A reception robot's laser scanner looks out through a slot near the floor, and this part holds it level, with its base 61 mm above a steel base plate. The scanner weighs 190 g; its round base is 77 mm across and has four M3 threads, 8 mm deep, on a 48 mm square. Centred under its axis, the plate offers four M4 threads on a rectangle 108 mm across the robot and 40 mm along it. The scanner is fitted at the bench, and the pair is then fixed from above. It sees braking at 1.5 m/s² and the jolts of 5 mm sills, indoors and dry; 600 are needed a year.

The load is only about 2 N, so level seating and access decide the shape. One strip of 2 mm DC01 steel, laser cut and bent four times, makes a hat: a 76 × 64 mm top, two legs and two feet. Four separate pillars would need matching lengths to stay level; here both legs come from one blank.

The feet turn outward. Their screws then sit 54 mm to each side of the axis, well outside the scanner's 38.5 mm radius, so a driver passes beside it. Turned inward, they would be hidden under the scanner. The legs are as wide as the top, 64 mm, which keeps them stiff along the robot when it brakes.

The feet's 4.5 mm holes take up the bending tolerance; the scanner's 3.4 mm holes lie in the flat top, where no bend shifts them. Inside radii are 2 mm, equal to the sheet, and the feet's corners are rounded to 4 mm. Zinc plating protects the cut edges.

CAD program (OpenSCAD, mm):

```openscad
// Scanner bracket, drawn where it stands in the robot: z = 0 is the floor, and the base plate's top lies at z = 68.
// The scanner's axis is at x = 0, y = -140; the robot drives toward -y.

$fn = 96;
eps = 0.01;

PLATE_Z = 63;
PLATE_T = 5;
PLATE_TOP = PLATE_Z + PLATE_T;
SCANNER_Y = -140;
SCANNER_Z = 129;
SCANNER_HOLES = 48;
SCANNER_FEET = [108, 40];
SHEET = 2;
CLEAR_M3 = 3.4;
CLEAR_M4 = 4.5;
SIDES = [1, -1];  // the robot's left and right

half = 38;    // middle to the upper bends
width = 64;
feet = 18;    // flat length of each foot
corner = 4;
bend = SHEET; // inside radius

foot_x = half + 2 * bend + SHEET;  // where the flat of the foot begins
length = 2 * (foot_x + feet);

function arc(centre, r, from, to) =
    [for (i = [0 : $fn / 4]) let (a = from + (to - from) * i / ($fn / 4)) centre + r * [cos(a), sin(a)]];

// Holes on the corners of a rectangle, up from z.
module holes(size, diameter, z, depth) {
    for (sx = SIDES, sy = SIDES)
        translate([sx * size[0] / 2, sy * size[1] / 2, z - eps])
            cylinder(d = diameter, h = depth + 2 * eps);
}

// One side of the folded sheet, seen along y: top, leg and foot.
module hat_side() {
    upper = [half, SCANNER_Z - SHEET - bend];
    lower = [foot_x, PLATE_TOP + SHEET + bend];
    polygon(concat(
        [[-1, SCANNER_Z]],
        arc(upper, bend + SHEET, 90, 0),
        arc(lower, bend, 180, 270),
        [[length / 2 + 1, PLATE_TOP + SHEET], [length / 2 + 1, PLATE_TOP]],
        arc(lower, bend + SHEET, 270, 180),
        arc(upper, bend, 0, 90),
        [[-1, SCANNER_Z - SHEET]]
    ));
}

module hat() {
    intersection() {
        rotate([90, 0, 0])
            linear_extrude(width + 2, center = true)
                for (s = [0, 1])
                    mirror([s, 0]) hat_side();

        // outline from above, with the feet's round corners
        translate([0, 0, PLATE_TOP - 1])
            linear_extrude(SCANNER_Z - PLATE_TOP + 2)
                offset(r = corner) offset(delta = -corner)
                    square([length, width], center = true);
    }
}

translate([0, SCANNER_Y, 0])
    difference() {
        hat();
        holes([SCANNER_HOLES, SCANNER_HOLES], CLEAR_M3, SCANNER_Z - SHEET, SHEET);
        holes(SCANNER_FEET, CLEAR_M4, PLATE_TOP, SHEET);
    }
```
